A microscope's fine focus gears down 127:1 in four equal meshes of 14:47. Design the small gear of the first mesh. Distances run inward from the bearing plate beside it.

- It sits on a stainless shaft of 4 mm, on a knurled seat of 4.02 mm, and has no room for a screw.
- Its mate is a brass wheel, module 0.4, 47 teeth, profile shift -0.4, lying at 0.3 to 2.3 mm and free to float 0.3 mm toward the plate. The centres are 12.2 mm apart.
- The next wheel passes close to the shaft. Its near face can come up to 2.8 mm.
- When someone leans on the knob, the shaft shifts inward by 0.5 mm. The gear must then still mesh, and must not touch that next wheel.
- Torque: 2 N m forced at the output, so 2/127 = 0.016 N m here.
- Yearly need: 600.

Ratio and centre distance call for 14 teeth of module 0.4. Cut to standard depth, so few teeth are undercut, and only 0.3 mm of metal would stay between tooth root and the 4 mm bore. A profile shift of +0.4 removes the undercut and raises that wall to 0.46 mm. The wheel's shift of -0.4 balances it, so the centres stay at 12.2 mm.

The gear is 2 mm wide and starts 0.1 mm from the bearing plate. Pushed in by 0.5 mm it reaches 2.6 mm, which leaves 0.2 mm to the next wheel. It then still covers at least 1.4 mm of its mate.

The load is small: 0.016/0.0028 = 5.7 N on a tooth, or 5.7/(1.4 x 0.4 x 0.35) = 29 MPa at the root. Type 303 stainless steel carries that without hardening, and needs no coating.

The blank is turned and reamed, then hobbed on its bore so that the teeth run true to the shaft. A small lead-in at both ends of the bore starts it on the knurl.

CAD program (build123d, mm):

```python
"""Input gear. z = 0 is its inner face, 2.1 mm from the bearing plate; z runs toward the plate."""

from math import acos, cos, degrees, pi, radians, sin, tan
from build123d import *

CUT = Mode.SUBTRACT
SIDES = (-1, 1)


def polar(r, angle, *z):
    return (r * cos(radians(angle)), r * sin(radians(angle)), *z)


FINE_M = 0.4
FINE_PINION = 14
FINE_SHIFT = 0.4
GEAR_W = 2
SHAFT_D = 4
INPUT_W = GEAR_W
BACKLASH = 0.08  # of the module, off each tooth


def level(z):
    return Plane.XY.offset(z)


def outline(points):
    """A closed outline: (u, v) is a corner, (u, v, r) a rounded one, and (u, v, "arc") a point on an arc between its neighbours."""
    corner = lambda k: points[k % len(points)][:2]
    edges = [Edge.make_three_point_arc(corner(k - 1), corner(k), corner(k + 1)) if p[-1] == "arc" else Edge.make_line(corner(k), corner(k + 1))
             for k, p in enumerate(points) if points[(k + 1) % len(points)][-1] != "arc"]
    with BuildSketch() as sketch:
        add(Face(Wire(edges)))
        for u, v, r in (p for p in points if len(p) == 3 and p[2] not in ("arc", 0)):
            fillet(sketch.vertices().sort_by_distance((u, v, 0))[0], r)
    return sketch.sketch


def prism(plane, shape, depth, mode=Mode.ADD):
    extrude(plane * (outline(shape) if isinstance(shape, list) else shape), abs(depth), dir=plane.z_dir * (1 if depth > 0 else -1), mode=mode)


def turned(profile, mode=Mode.ADD):
    """Revolves (r, z) points about z."""
    revolve(Plane.XZ * outline(profile), Axis.Z, mode=mode)


def toothed(module, teeth, shift=0):
    """Involute spur teeth of 20 degrees; one tooth points along +x."""
    pitch_r = module * teeth / 2
    base_r, root_r, tip_r = pitch_r * cos(radians(20)), pitch_r - module * (1.25 - shift), pitch_r + module * (1 + shift)
    roll = lambda r: tan(acos(base_r / r)) - acos(base_r / r)
    half = lambda r: degrees((pi / 2 + 2 * shift * tan(radians(20)) - BACKLASH) / teeth + roll(pitch_r) - roll(max(r, base_r)))
    low_r = max(base_r, root_r)
    flank = [(root_r,)] * (low_r > root_r) + [(low_r,), ((low_r + tip_r) / 2, "arc"), (tip_r,)]
    return outline([(*polar(r, k * 360 / teeth + side * half(r)), *arc) for k in range(teeth) for side in SIDES for r, *arc in flank[::-side]])


def bored(d, z0, z1, lead):
    """A through bore with a lead-in at both mouths."""
    turned([(0, z0), (d / 2 + lead, z0), (d / 2, z0 + lead), (d / 2, z1 - lead), (d / 2 + lead, z1), (0, z1)], CUT)


module = FINE_M
teeth = FINE_PINION
width = INPUT_W
bore = SHAFT_D
shift = FINE_SHIFT

with BuildPart() as part:
    prism(level(0), toothed(module, teeth, shift), width)
    bored(bore, 0, width, 0.15)

result = part.part
```
